Left side wall of a jar stirrer's splashed chamber and drive head, 100 yearly. Positions are (y from the front, z from the bench). Chamber face: x −562.5. Room: y 1.2 to 249, z 21.2 to 630; from z 396 to 599 the front leans back 7°, and above that it slopes from y 26 to y 67 at the top.

- Lift bearing, spigot ⌀24: (179, 411.5); M4 at y 149.5 and 196, z 399.5 and 423.5.
- Dosing rod's pressed bush, ⌀12: (45, 312).
- M8 switches, adjustable by 3: (45, 397), (146, 440), (146, 615).
- Lift arm: ⌀10 spacers at y 128, z 401 and 426, and a lead at z 444, rising 170.
- M4: end wall (20, 50), (80, 410), (75, 560); liner (239.5, 120 and 333); electrics panel (188, 495 and 590).
- ⌀20 grommets: y 214, z 48, 460, 560.
- Guide rod's top, M6, set parallel: x −539.5, y 112, z 624.5.
- M5 feet: x −551, y 28 and 222.
- Welded on: the deck's pan, z 65 to 83; the roof, z 370 to 386; the front skin, at y 1.2.
- Jig hole, ⌀2.5: (135, 281).

The lift carries 150 N.

One wall has to locate the lift, the dosing rod and the covers, so I cut it from a single 1.5 mm sheet of 304. One laser program then holds most of those positions to each other, and the steel stands the splashes.

A foot 24 mm wide folds inward for the rubber feet. At the top a flange 44 mm wide reaches 38 mm inward over the guide rod. Its hole is a slot with 2 mm of travel, so the rod can be set parallel after welding.

The lift arm's spacers pass through a slot 14 mm wide, from z 394 to 618, which leaves 2 mm on each side of them. The switches sit in upright slots 8.4 mm wide. The bearing's hole is 24.3 mm for its 24 mm spigot.

The bush's seat is drilled and reamed to 12 mm after cutting, because a press fit needs a truer hole than the laser leaves. Threads come from clinch nuts. Holes for liner and panel screws are 5.5 mm, to take up folding tolerance.

CAD program (CadQuery, mm):

```python
"""Left bulkhead."""

import cadquery as cq

DEPTH = 250
SKIN_T = 1.2
CHASSIS_T = 1.5
COVER_T = 1
FOOT_H = 20
FOOT_PLACES = [(x, y) for x in (-551, 551) for y in (28, 222)]
OPENING_W = 1125
LINTEL = 370
KNEE = 396
WALL_X = OPENING_W / 2  # the chamber's side faces
POST_X = WALL_X + CHASSIS_T  # the hollow posts begin here
REAR_Y = DEPTH - COVER_T  # seat of the rear cover
FLOOR_Z = FOOT_H + SKIN_T
ROOF_Z = LINTEL + CHASSIS_T
PILLARS = [(20, 50), (80, 410), (75, 560)]
HEAD_Z, HEAD_W, HEAD_REACH, HEAD_SLOT = 626, 44, 38, 2  # the bulkheads' top flanges hold the guide rods, in slots that set them parallel
BULKHEAD_FOOT = 24
JIG_HOLE = (135, 281)  # y, z in the left wall
LINER_Y = 229
LINER_SCREWS = [(LINER_Y + 10.5, z) for z in (120, 333)]  # y, z
SOCKET_AT = (214, 560)
DUCT_Y, GROMMET_HOLE = SOCKET_AT[0], 20  # wires run in the posts at this depth
LOW_DUCT_Z, HIGH_DUCT_Z = 48, 460
DUCTS = [(DUCT_Y, LOW_DUCT_Z), (DUCT_Y, HIGH_DUCT_Z), SOCKET_AT]
ROW_Y = 112
STROKE = 170
LIFT_OFF = 4
GUIDE_X = 539.5
ARM_SCREW_Y = 16
ARM_SCREW_Z = (401, 426)
SPACER_D = 10
REDUCER_FOOT = 40
CROSS_Y = 179
CROSS_Z = ROOF_Z + REDUCER_FOOT
WAY_H = 36
WAY_SCREWS = [(x, y) for x in (-29.5, 17) for y in (-12, 12)]
WAY_NUTS = [(CROSS_Y + x, CROSS_Z + y) for x, y in WAY_SCREWS]  # y, z in the bulkheads
SPIGOT_HOLE = 24.3
HOOK_H = 4.5
HOOK_PLAY = 1
NOTCH_LAND = 4
NOTCH_Z, NOTCH_H = CROSS_Z + WAY_H / 2, HOOK_PLAY + HOOK_H + LIFT_OFF
RACK_TOP = NOTCH_Z + NOTCH_H + NOTCH_LAND
SENSOR_D = 8
LIMIT_Y = 146
LIMIT_Z = (440, 615)
ARM_EYE = (ROW_Y + ARM_SCREW_Y + 1, RACK_TOP + 1)
ARM_SLOT = (ARM_SCREW_Z[0], ARM_EYE[1] - 3 + STROKE)  # centres of that slot's ends
DOSE_Y = 45
DOSE_Z = 312
ROD_BUSH_D = 12
BELT_PITCH = 2
BELT_L = 280
PULLEY_TEETH = 20
BELT_C = (BELT_L - PULLEY_TEETH * BELT_PITCH) / 2
DOSE_MOTOR_Z = DOSE_Z + BELT_C
HOME_Z = 397
PANEL_Y = 174
PANEL_SCREWS = [(PANEL_Y + 14, z) for z in (495, 590)]  # y, z
CLEAR = {3: 3.4, 4: 4.5, 5: 5.5, 6: 6.6}  # ISO 273 medium
CLINCH = {3: (4.2, 6.3, 1.5), 4: (5.4, 7.9, 2), 5: (6.4, 8.7, 2)}  # hole, body and height of self-clinching nuts
WIDE = {4: 5.5, 5: 6.6}  # these take up the tolerance between folded and welded sheets


def flange(edge, out, up, length, height, t):
    """A square flange. edge is the middle of its outside corner; the sheet runs along out and folds toward up."""
    normal = cq.Vector(*out).cross(cq.Vector(*up))
    return (
        cq.Workplane(cq.Plane(origin=edge, xDir=out, normal=normal))
        .moveTo(-3 * t, 0)
        .lineTo(-2 * t, 0)
        .tangentArcPoint((0, 2 * t), relative=False)
        .lineTo(0, height)
        .lineTo(-t, height)
        .lineTo(-t, 2 * t)
        .tangentArcPoint((-2 * t, t), relative=False)
        .lineTo(-3 * t, t)
        .close()
        .extrude(length / 2, both=True)
    )


low, high, rear = FLOOR_Z + 2 * CHASSIS_T, HEAD_Z - 2 * CHASSIS_T, REAR_Y - 2
outline = [(SKIN_T, low), (rear, low), (rear, high - 32), (rear - 32, high), (ROW_Y - HEAD_W, high), (14, DOSE_MOTOR_Z + 35), (SKIN_T, KNEE - 6)]

holes = [((CROSS_Y, CROSS_Z), SPIGOT_HOLE), ((DOSE_Y, DOSE_Z), ROD_BUSH_D)]  # the first locates the rack guide; the second is reamed
holes += [(p, CLINCH[4][0]) for p in WAY_NUTS + PILLARS]
holes += [(p, WIDE[4]) for p in LINER_SCREWS + PANEL_SCREWS]
holes += [(p, GROMMET_HOLE) for p in DUCTS]
holes += [(JIG_HOLE, 2.5)]

section = (
    cq.Workplane("YZ", origin=(-POST_X, 0, 0))
    .polyline(outline)
    .close()
    # way for the rack arm's spacers and lead
    .pushPoints([(ROW_Y + ARM_SCREW_Y, sum(ARM_SLOT) / 2)])
    .slot2D(ARM_SLOT[1] - ARM_SLOT[0] + SPACER_D + 4, SPACER_D + 4, 90)
    # the switches are set in slots
    .pushPoints([(DOSE_Y, HOME_Z)] + [(LIMIT_Y, z) for z in LIMIT_Z])
    .slot2D(3 + SENSOR_D + 0.4, SENSOR_D + 0.4, 90)
)
for point, d in holes:
    section = section.pushPoints([point]).circle(d / 2)
wall = section.extrude(CHASSIS_T)

wall = wall.union(flange((-POST_X, DEPTH / 2, FLOOR_Z), (0, 0, -1), (1, 0, 0), DEPTH - 12, BULKHEAD_FOOT, CHASSIS_T))
wall = wall.union(flange((-POST_X, ROW_Y, HEAD_Z), (0, 0, 1), (1, 0, 0), HEAD_W, HEAD_REACH, CHASSIS_T))

foot_holes = (
    cq.Workplane("XY", origin=(0, 0, FLOOR_Z))
    .pushPoints([(x, y) for x, y in FOOT_PLACES if x < 0])
    .circle(CLINCH[5][0] / 2)
    .extrude(CHASSIS_T)
)
head_slot = (
    cq.Workplane("XY", origin=(-GUIDE_X, ROW_Y, HEAD_Z))
    .slot2D(HEAD_SLOT + CLEAR[6], CLEAR[6])
    .extrude(-CHASSIS_T)
)

result = wall.cut(foot_holes).cut(head_slot)
```
